In a steering servo's gear train, this wheel takes the drive from a small steel pinion at 3.5:1 and passes it to a second pinion fixed in its centre.

Datum: the shoulder of the centre pinion, on which the wheel rests; up is away from the shoulder.
- Driving pinion: module 0.4, 10 teeth, 25°, profile shift +0.2, axis 9.0 mm away, teeth from −0.35 to +2.5.
- Centre pinion: 11 hardened tooth stubs on Ø5.06, 2.5 long.
- Output shaft: a Ø6.5 collar, axis 10.75 mm away on the other side. Its wheel ends 0.3 below the datum.
- Fixed thrust face at +2.6, which only the centre pinion may touch.

At stall it carries 0.54 N·m, for moments; about 162 rpm running free, greased. Owners replace it when worn. 30,000 a year.

The ratio and the 9.0 distance give 35 teeth in module 0.4, with a shift of −0.2 to cancel the pinion's. The tip diameter is then 14.64, which passes the output collar with 0.18 to spare.

At stall the teeth carry 0.54 / 0.007 = 77 N. I give them 2.4 of face, which stays inside the pinion's teeth and 0.1 below the end of the stubs, so the wheel can't rub on the thrust face. The root stress is then an estimated 250 MPa, under the 310 at which half-hard brass yields. It would not last at that level, which the short stalls allow.

Brass runs well against hardened steel and lets the stubs cut their own way into its Ø5.0 bore, which is 0.06 smaller. The blank is turned and reamed from bar, then hobbed. A plain disc is enough; a chamfer on the stubs' ends starts the press.

The part in build123d (millimetres):

```python
"""Third wheel."""

from collections import namedtuple
from math import acos, cos, pi, radians, sin, tan
from build123d import *

LEAD_IN = 0.3
Teeth = namedtuple("Teeth", "module count shift angle topping", defaults=[0])  # topping: turned off the tips
THIRD_WHEEL = Teeth(0.4, 35, -0.2, 25)
BACKLASH = 0.015
EDGE = 0.1
THIRD_FACE = 2.4
THIRD_SEAT = 5


def level(z):
    return Plane.XY.offset(z)


def root_radius(teeth):
    return teeth.module * (teeth.count / 2 - 1.25 + teeth.shift)


def tip_radius(teeth):
    return teeth.module * (teeth.count / 2 + 1 + teeth.shift) - teeth.topping


def polar(radius, angle):
    return radius * cos(angle), radius * sin(angle)


def toothed(teeth, z):
    """Involute outline with rounded roots at height z, one tooth on +X."""
    module, count, shift, angle, _ = teeth
    pressure = radians(angle)
    pitch = module * count / 2
    base, tip, root = pitch * cos(pressure), tip_radius(teeth), root_radius(teeth)
    foot = root + module / 4
    start = max(base, foot)
    half = (pi / 2 + 2 * shift * tan(pressure)) / count - BACKLASH / (2 * pitch) + tan(pressure) - pressure
    radii = [start + (tip - start) * (step / 4) ** 1.5 for step in range(5)]
    flank = [(r, half - tan(acos(base / r)) + acos(base / r)) for r in radii]
    step, heel = 2 * pi / count, flank[0][1]
    rising, falling = ([polar(r, side * a) for r, a in flank] for side in (-1, 1))
    with BuildLine() as tooth:
        Spline(rising)
        ThreePointArc(rising[-1], (tip, 0), falling[-1])
        Spline(falling)
        if start > foot:
            Line(polar(foot, -heel), rising[0])
            Line(polar(foot, heel), falling[0])
        ThreePointArc(polar(foot, heel), polar(root, step / 2), polar(foot, step - heel))
    with BuildSketch(level(z)) as outline:
        make_face([place * edge for place in PolarLocations(0, count).local_locations for edge in tooth.edges()])
    return outline.sketch


def section(points, plane=Plane.XZ):
    """A closed polygon on an upright plane, to revolve or to extrude."""
    with BuildSketch(plane) as sketch:
        with BuildLine():
            Polyline(*points, close=True)
        make_face()
    return sketch.sketch


def upright(x, y=0):
    return Plane(origin=(x, y, 0), x_dir=(1, 0, 0), z_dir=(0, -1, 0))


def axis_at(x, y=0):
    return Axis((x, y, 0), (0, 0, 1))


def seat(diameter, mouth, bottom, at, lead_in=LEAD_IN):
    """A straight bore from the height mouth to the height bottom, with its lead-in."""
    way, r = (1 if bottom > mouth else -1), diameter / 2
    points = [(0, mouth), (r + lead_in, mouth), (r, mouth + way * lead_in), (r, bottom), (0, bottom)]
    with BuildPart() as bores:
        for x, y in at:
            revolve(section(points, upright(x, y)), axis_at(x, y))
    return bores.part


with BuildPart() as wheel:
    extrude(toothed(THIRD_WHEEL, 0), amount=THIRD_FACE)
    add(seat(THIRD_SEAT, 0, THIRD_FACE, [(0, 0)], EDGE), mode=Mode.SUBTRACT)

result = wheel.part
```
